This part carries 250 A up through a porcelain bushing and holds its top seal shut. Heights are from a downward-facing step in the porcelain.

Below the step the bore is 34 mm. The stem pulls up on the step through a 2 mm gasket. Above it, a 19.5 mm bore with two keyways, 7.5 mm wide and 29 mm across, runs up 22 mm; then the bore is 15 mm. A rubber ring seals on a smooth 12 mm diameter from 29 to 43 mm. A cap with a 12.5 mm hole ends at 55 mm, with an M12 nut 10.8 mm high on it, tightened to 13 Nm. That torque must not reach the winding lead, a 70 mm² copper strand brazed in from below.

A terminal with an M12 x 1.75 thread starts at 87 mm. It is tapped 22 mm deep, then 10.25 mm wide to a flat floor at 112 mm, which must come tight on the stem. Test load: 1,000 N sideways at 89 mm. Oil below, weather above; 20,000 a year.

Current and bending both run through the M12 thread. Its 84 mm² carries 3.0 A/mm². The test load acts 23 mm above the nut, and 23 Nm on the 9.85 mm root gives about 245 MPa. That is well above the yield of brass as forged, about 150 MPa, so a lasting bend is likely and the test has to decide; soft copper would yield far sooner.

Forging along the axis forms the 30 mm collar and two ribs in one piece with the shank. Turning then finishes the shank and socket, and the part is tinned for its contacts. The ribs are 5 mm wide and 26 mm across. They bear on the keyway walls and take the nut's torque. Their ends slope at 45° to find the keyways.

The thread starts above the rubber ring, which seals on plain shank. The top 7 mm is a plain 9.5 mm end. It passes the terminal's unthreaded bore and meets the floor. The lead's hole is 11.5 mm wide and 15 mm deep.

The model, in FreeCAD:

```python
"""Stem, from the top of its collar, 2 mm below the porcelain's step.

TOP_Z, STEP_Z, STEM_Z and STEM_TOP_Z are heights from the porcelain's lower end.
"""

import math

import FreeCAD as App
import Part
from FreeCAD import Vector

FORGE_DRAFT = 5
SHANK_DRAFT = 1
TOP_Z = 374
STEP_Z = TOP_Z - 35
INNER_GASKET_T = 2
STEM_D = 12
STEM_Z = STEP_Z - INNER_GASKET_T
STEM_TOP_Z = 451
DOG_D, DOG_L = 9.5, 7  # plain end; it passes the terminal's part threads, and the terminal is screwed tight on it
STEM_L = STEM_TOP_Z - STEM_Z
STEM_COLLAR_D, STEM_COLLAR_H, SOCKET_D, SOCKET_END = 30, 5, 17, -19
KEY_W, KEY_SPAN, KEY_H, KEY_R, ROOT_D = 5, 26, 20, 1.5, 17  # two ribs against turning, with sloping ends
LEAD_D, LEAD_DEPTH, LEAD_CHAMFER = 11.5, 15, 0.75  # DIN 46235 barrel for the brazed 70 mm2 winding lead
STEM_CHAMFER, TOOL_R, CENTRE_DEPTH = (STEM_D - DOG_D) / 2, 0.4, 2.5


def slope(angle):
    return math.tan(math.radians(angle))


def rounded(corners):
    """A closed wire of corners (x, y) or (x, y, radius)."""
    spans = []
    for i, (x, y, *radius) in enumerate(corners):
        corner = Vector(x, y, 0)
        if not radius:
            spans.append([corner])
            continue
        r = radius[0]
        back = (Vector(*corners[i - 1][:2]) - corner).normalize()
        ahead = (Vector(*corners[(i + 1) % len(corners)][:2]) - corner).normalize()
        half = back.getAngle(ahead) / 2
        reach = r / math.tan(half)
        middle = corner + (back + ahead).normalize() * (r / math.sin(half) - r)
        spans.append([corner + back * reach, middle, corner + ahead * reach])
    edges = []
    for previous, span in zip(spans[-1:] + spans[:-1], spans):
        edges.append(Part.LineSegment(previous[-1], span[0]).toShape())
        if len(span) == 3:
            edges.append(Part.Arc(*span).toShape())
    return Part.Wire(edges)


def drill_point(d):
    """The length of a 140 degree drill point."""
    return d / 2 * slope(20)


def rib_outline(z):
    """The drafted outline of the two ribs at height z."""
    inset = z * slope(SHANK_DRAFT)
    x, y, radius = KEY_SPAN / 2 - inset, KEY_W / 2 - inset, KEY_R - inset
    outline = rounded([(-x, -y, radius), (x, -y, radius), (x, y, radius), (-x, y, radius)])
    return outline.translated(Vector(0, 0, z))


def stem_body(socket, shank, rib_end):
    """Collar and ribs as forged, between the corners of a socket and of a shank; the ribs slope up to rib_end."""
    collar = STEM_COLLAR_D / 2
    rib_top = shank[0][1]  # from here up the slope is the shank's own
    ribs = Part.makeLoft([rib_outline(0), rib_outline(rib_top)], True, True)
    ribs = ribs.common(Part.makeCone(STEM_D / 2 + rib_end, 0, STEM_D / 2 + rib_end))
    profile = Part.Face(rounded([*socket, (collar - STEM_COLLAR_H * slope(FORGE_DRAFT), -STEM_COLLAR_H, 1.5), (collar, 0),
                                 (ROOT_D / 2, 0, 0.5), *shank]))
    profile.rotate(Vector(0, 0, 0), Vector(1, 0, 0), 90)
    turned = profile.revolve(Vector(0, 0, 0), Vector(0, 0, 1), 360)
    return ribs.fuse(turned).removeSplitter()


r, root, lead = STEM_D / 2, ROOT_D / 2 - KEY_H * slope(SHANK_DRAFT), LEAD_D / 2
floor = SOCKET_END + LEAD_DEPTH
socket = [(0, floor + drill_point(LEAD_D)), (lead, floor), (lead, SOCKET_END + LEAD_CHAMFER), (lead + LEAD_CHAMFER, SOCKET_END),
          (SOCKET_D / 2, SOCKET_END), (SOCKET_D / 2, -STEM_COLLAR_H, TOOL_R)]
shank = [(root, KEY_H + r - root), (r, KEY_H), (r, STEM_L - DOG_L - STEM_CHAMFER), (DOG_D / 2, STEM_L - DOG_L),
         (DOG_D / 2, STEM_L), (CENTRE_DEPTH * slope(30), STEM_L), (0, STEM_L - CENTRE_DEPTH)]

result = stem_body(socket, shank, KEY_H)
Part.show(result)
```
